- Holds the servo that tilts a drone's rotor, on the end of a carbon boom.
- Datum: the tilt axis, along x; y aft, z up.
- Servo: 34 wide (x), y -10 to 30, 20 high. It has two M3 threads in each side at y 24, z ±5, and a lead at the back. Its output is on the axis at +x, with a horn 20 mm across.
- Opposite, an M4 x 8 pivot screw on the axis carries a bearing against a face at x -22.
- Motor cradle: cheeks 45 apart inside, of 11 mm radius, turning from 15° back to 90° forward. Keep within z ±15.
- Boom: 20 x 18 tube along y, from y 41 aft. The lead runs into it. The boom must not turn in the housing.
- Loads: thrust 36 N, rotor torque 0.9 N·m, stalled servo 2.9 N·m.
- Outdoors. 600 a year, two for each aircraft.

Pivot, servo and boom must line up, so one block of 6061 is milled into a fork. Its gap is 34.1 mm, with chamfers at the mouth. The arm at -x runs past the axis and carries the M4 thread. The other stops at y 14, which leaves 4 mm round the horn.

The servo's back rests on a seat 15 wide at y 30. The pocket's corners, rounded to 4.5 mm for the cutter, lie behind that seat and clear of the case.

Behind the servo the fork narrows to 25 mm, with a bore of 20.1 mm, 19 deep, for the bonded tube. At the tube's end thrust and stalled servo add up to 36 x 0.041 + 2.9 = 4.4 N·m. The neck sees under 3 MPa, so stiffness and bond length set its size, not strength.

A 3 mm dowel hole at y 51 fixes the boom's angle. A 10 mm hole takes the lead through the seat into the tube.

CAD program (build123d, mm):

```python
"""Tilt housing. A fork round the servo. Its origin is on the tilt axis; the long arm carries the pivot screw."""

from build123d import *

GLUE = 0.1
M3_CLOSE = 3.2
ARM_D = 20
SERVO_W = 34
SERVO_Y = (-10, 30)
SERVO_SCREWS = (24, 5)
FORK_W, FORK_H, FORK_BACK, FORK_R, FORK_SHORT, FORK_END, FORK_NECK, FORK_GRIP, FORK_LEAD_D = 44, 24, 35, 4.5, 14, 60, 25, 19, 10
FORK_SEAT_W, FORK_LEAD_IN, FORK_PIN_Y, FORK_PIN_D = 15, 1, 51, 3  # the servo's back lies on the seat; a dowel clocks the fork on the boom
UP = (Align.CENTER, Align.CENTER, Align.MIN)
CUT = Mode.SUBTRACT
FORK_GAP = SERVO_W + 0.1


def fork_plan():
    outer, inner, neck, seat = FORK_W / 2, FORK_GAP / 2, FORK_NECK / 2, FORK_SEAT_W / 2
    with BuildSketch() as plan:
        Polygon((-outer, -FORK_H / 2), (-inner, -FORK_H / 2), (-inner, FORK_BACK), (-seat, FORK_BACK), (-seat, SERVO_Y[1]), (seat, SERVO_Y[1]), (seat, FORK_BACK), (inner, FORK_BACK),
                (inner, FORK_SHORT), (outer, FORK_SHORT), (outer, FORK_BACK + 3), (neck, FORK_BACK + 11), (neck, FORK_END), (-neck, FORK_END), (-neck, FORK_BACK + 11), (-outer, FORK_BACK + 3), align=None)
        chamfer(plan.vertices().filter_by(lambda v: abs(v.X) < outer - 1 and v.Y <= FORK_SHORT), FORK_LEAD_IN)
        fillet(plan.vertices().filter_by(lambda v: FORK_BACK <= v.Y < FORK_END), FORK_R)
    return plan.sketch


plan = fork_plan()
with BuildPart() as fork:
    extrude(plan, amount=FORK_H / 2, both=True)
    with BuildSketch(Plane.YZ):
        Rectangle(FORK_H, FORK_H + 2, align=(Align.MAX, Align.CENTER))
        Circle(FORK_H / 2, mode=CUT)
        Circle(2)  # M4
        with Locations(*((SERVO_SCREWS[0], z) for z in (SERVO_SCREWS[1], -SERVO_SCREWS[1]))):
            Circle(M3_CLOSE / 2)
    extrude(amount=FORK_W / 2, both=True, mode=CUT)
    with Locations(Plane.XZ.offset(-FORK_END)):
        Cylinder((ARM_D + GLUE) / 2, FORK_GRIP, align=UP, mode=CUT)
        Cone((ARM_D + GLUE) / 2 + 0.5, (ARM_D + GLUE) / 2, 0.5, align=UP, mode=CUT)
        Cylinder(FORK_LEAD_D / 2, FORK_END - SERVO_Y[1] + 1, align=UP, mode=CUT)  # the servo lead's way
    with Locations((0, FORK_PIN_Y, 0)):
        Cylinder(FORK_PIN_D / 2, FORK_H, mode=CUT)

result = fork.part
```
